The harness of a SCARA robot enters the back of its moving head through an arched conduit. Something has to carry the conduit's fitting there.

Zero is the head's upright rear face, at the height of the lower screws. The face has four M4 threads, 32 mm apart across and 20 mm apart in height. The fitting's seat must be centred 27 mm forward of the face and 88 mm up, with its axis leaning 35° backward from the vertical. The fitting has an M25 thread, 9 mm long, a 42 mm cap nut, and a lock nut 5 mm high inside. The conduit pulls 16 mm above the seat. Motor leads at 200 V run through the fitting, which is plastic, so the bracket must be earthed through the head's rear face, which is bare metal.

The plastic cover comes down from above. Its notch widens from 49.2 mm at the bottom to 50.7 mm at the top, where it runs 48.5 mm forward of the face; fill it as well as you can.

People will drag the arm by the conduit, so allow 200 N in any direction. 1,000 a year, visible, indoors.

An upright face and a tilted seat make one strip with a single bend. I laser-cut it from 3 mm sheet, which leaves 1 mm of the fitting's thread beyond the lock nut, and bend it by 55° with an inside radius of 3 mm.

The strip is 48 mm wide, so it fills the notch with 0.6 mm on each side at the bottom and 1.3 mm at the top. The sloping leg is 60 mm long, with the 25.3 mm hole 37 mm from the bend. About 10 mm of metal remain beyond the hole and 11 mm beside it. The free corners are rounded to 8 mm.

The weakest section is at the upper screws. The conduit pulls about 84 mm from there, so 200 N make 16.8 N m. Less two 4.5 mm holes, the section modulus is 39 x 3²/6 = 58.5 mm³, and the stress 287 MPa. Ordinary S235 would bend for good. S355 holds, so I take that and keep the sheet at 3 mm. It is coated black after bending, but its front face is masked up to 40 mm from the lower edge. There it lies on the head, and bare steel must meet bare metal to earth it.

CAD program (build123d, mm):

```python
"""Conduit bracket. The head's rear face is at x = -52.5 and the lower screws are at z = 241; x runs forward."""

import math
from typing import NamedTuple
from build123d import *

class Holes(NamedTuple):
    """Equal holes along the z of a plane, from the mouth to where the full diameter or the thread ends."""
    at: list
    d: float
    mouth: float
    end: float
    kind: str = "through"  # through, reamed, flat (bottomed), tapped (through), blind (tapped), sunk (for a countersunk head)
    plane: Plane = Plane.XY


PITCH = {3: 0.5, 4: 0.7, 5: 0.8, 6: 1.0, 8: 0.75, 12: 1.0, 16: 1.0, 25: 1.5}
CLEAR = {3: 3.4, 4: 4.5, 5: 5.5, 6: 6.6, 8: 9.0}
SUNK_HEAD = {3: 6.72, 5: 11.2}  # ISO 10642
GLAND_THREAD = 25
PANEL_PLAY = 0.3
SPINE_X, SPINE_WIDTH, SPINE_LOW, SPINE_T, SPINE_KNEE, SPINE_SLOPE = -52.5, 48, 233, 3, 308, 35
SPINE_ROOF, SPINE_GLAND, SPINE_CORNER, SPINE_PAD = 60, 37, 8, 9
ROOF = Plane((SPINE_X - SPINE_T, 0, SPINE_KNEE), x_dir=(1, 0, 0)).rotated((0, -SPINE_SLOPE, 0))
BACK = Plane((SPINE_X, 0, 0), x_dir=(0, -1, 0), z_dir=(-1, 0, 0))
SPINE_TAPS = Holes([(u, v) for u in (-16, 16) for v in (241, 261)], 4, 0, -SPINE_PAD, "tapped", BACK)
CUT = Mode.SUBTRACT
DRILL_POINT = 0.18  # of the diameter, at 140 degrees


def spun(profile):
    """The solid of a half section, given as (radius, z)."""
    return Solid.revolve(Face(Wire.make_polygon([(r, 0, z) for r, z in profile])), 360, Axis.Z)


def drilled_depth(holes):
    """How far the tap drill's full diameter goes: three pitches past a blind thread."""
    return abs(holes.end - holes.mouth) + (3 * PITCH[holes.d] if holes.kind == "blind" else 0)


def drill(*groups):
    for holes in groups:
        r, length = holes.d / 2, abs(holes.end - holes.mouth)
        profile = [(0, 0), (r, 0), (r, length), (0, length)]
        if holes.kind == "blind":
            core, deep = r - PITCH[holes.d] / 2, drilled_depth(holes)
            profile[3:] = [(core, length), (core, deep), (0, deep + 2 * core * DRILL_POINT)]
        if holes.kind == "sunk":
            head = SUNK_HEAD[int(holes.d)] / 2
            profile[1:2] = [(head, 0), (r, head - r)]
        way = math.copysign(1, holes.end - holes.mouth)
        solid = spun([(r, holes.mouth + way * z) for r, z in profile])
        add([holes.plane.location * Pos(x, y) * solid for x, y in holes.at], mode=CUT)


def rounded_polygon(corners):
    """A half section through (radius, z, fillet radius)."""
    face = Face(Wire.make_polygon([(r, z) for r, z, _ in corners]))
    for r, z, size in corners:
        if size:
            face = face.fillet_2d(size, [face.vertices().sort_by_distance((r, z, 0))[0]])
    return Plane.XZ * face


def bent_section(start, corner, end, thickness):
    """A sheet's section in XZ, from the points of its outer face; the inner radius is the thickness."""
    start, corner, end = Vector(start), Vector(corner), Vector(end)
    u, v = (start - corner).normalized(), (end - corner).normalized()
    inner = corner + (u + v) * (thickness / u.cross(v).length)
    backs = [tip + (b - a * a.dot(b)).normalized() * thickness for tip, a, b in ((start, u, v), (end, v, u))]
    return rounded_polygon([(p.X, p.Y, r) for p, r in ((start, 0), (corner, 2 * thickness), (end, 0), (backs[1], 0), (inner, thickness), (backs[0], 0))])


knee, tip = ROOF.origin, ROOF.from_local_coords((SPINE_ROOF, 0))
with BuildPart() as bracket:
    extrude(bent_section((knee.X, SPINE_LOW), (knee.X, knee.Z), (tip.X, tip.Z), SPINE_T), SPINE_WIDTH / 2, both=True)
    fillet(bracket.edges().filter_by(Axis(tip, ROOF.z_dir)).group_by(Axis.Z)[-1], SPINE_CORNER)
    drill(Holes(SPINE_TAPS.at, CLEAR[4], SPINE_T, 0, plane=BACK), Holes([(SPINE_GLAND, 0)], GLAND_THREAD + PANEL_PLAY, 0, -SPINE_T, plane=ROOF))

result = bracket.part
```
